- Job: the plate that joins a patient couch to the slewing bearing on which it swings, in a round pit under the floor.
- Datum: bearing axis; x points to the couch; heights from the plate's underside.
- Below: a spacer ring, 760 to 840 across, then the drive's sprocket, then the bearing. 18 M12 bolts on a 399 radius, the first at 10°, run through to the bearing. Two 12 mm dowels on that radius, at 80° and 260°, are pressed into the sprocket and pass the spacer ring in 12.5 mm holes.
- Above: two welded uprights, from x = 505 to 626 and from 130 to 180 either side.
- A floor disc, its underside at 74.5, stands on five posts with M6 screws on a 545 radius, the first at 36°. A lamp has two M6 screws at x = 560, 42 either side.
- Cables coil through the middle on a 260 radius.
- Pit wall: 668 radius.
- Load: couch and 200 kg patient, 12 kN down and 18 kN m of tilt.
- 20 a year.

Tilt is what matters here, since any flex in this plate moves the patient. I use S355 plate, 65 mm thick, cut to shape and milled flat on top. Welding on the uprights pulls it out of flat again, so the underside is milled only after that, to leave 59.5 mm, and then lies flat on the spacer ring.

The outline is a disc of 570 mm radius with a tongue, 380 mm wide, that runs out to x = 632 under the uprights. The tongue's corners pass the pit wall by 8 mm. If the tongue's width alone took the whole 18 kN m, it would see 18,000,000/(380 × 59.5²/6) = 80 MPa.

The 620 mm bore leaves 50 mm round the cable coil. The most loaded of the 18 bolts sees about 2 × 18/(18 × 0.399) = 5 kN, little for an M12.

The bolt holes are drilled once the uprights are welded on, because welding would shift them. The dowel holes are then reamed together with the sprocket's, to a press fit, and this plate's are opened to 12.02 mm, so that it slips over the dowels. The M6 threads are 20 mm deep.

CAD program (CadQuery, mm):

```python
"""Turntable plate."""

from math import cos, radians, sin, sqrt
import cadquery as cq

CLEAR = {3: 3.4, 4: 4.5, 5: 5.5, 6: 6.6, 8: 9, 10: 11, 12: 13.5, 16: 17.5, 20: 22}
SLIP = 0.02
SEAT = 0.5


def polar(radius, angle, centre=(0, 0)):
    return centre[0] + radius * cos(radians(angle)), centre[1] + radius * sin(radians(angle))


def circle_of(radius, count, first=0):
    return [polar(radius, first + 360 * k / count) for k in range(count)]


SLEW_INNER = circle_of(399, 18, 10)
SLEW_INNER_PINS = circle_of(399, 2, 80)
TABLE_THICK = 60 - SEAT
TABLE_R = 570
TONGUE = (632, 190)
DISC_SCREWS = circle_of(545, 5, 36)
LAMP_AT, WELL_LAMP_BOLTS = (560, 0), [(0, -42), (0, 42)]

heel = sqrt(TABLE_R**2 - TONGUE[1] ** 2)
plate = (
    cq.Workplane("XY")
    .moveTo(heel, -TONGUE[1])
    .lineTo(TONGUE[0], -TONGUE[1])
    .lineTo(*TONGUE)
    .lineTo(heel, TONGUE[1])
    .threePointArc((-TABLE_R, 0), (heel, -TONGUE[1]))
    .close()
    .extrude(TABLE_THICK)
    .faces(">Z")
    .workplane(origin=(0, 0, TABLE_THICK))
    .hole(620)
    .pushPoints(SLEW_INNER)
    .hole(CLEAR[12])
    .pushPoints(SLEW_INNER_PINS)
    .hole(12 + SLIP)
    .pushPoints(DISC_SCREWS + [(LAMP_AT[0] + x, y) for x, y in WELL_LAMP_BOLTS])
    .hole(6, 20)
)

result = plate
```
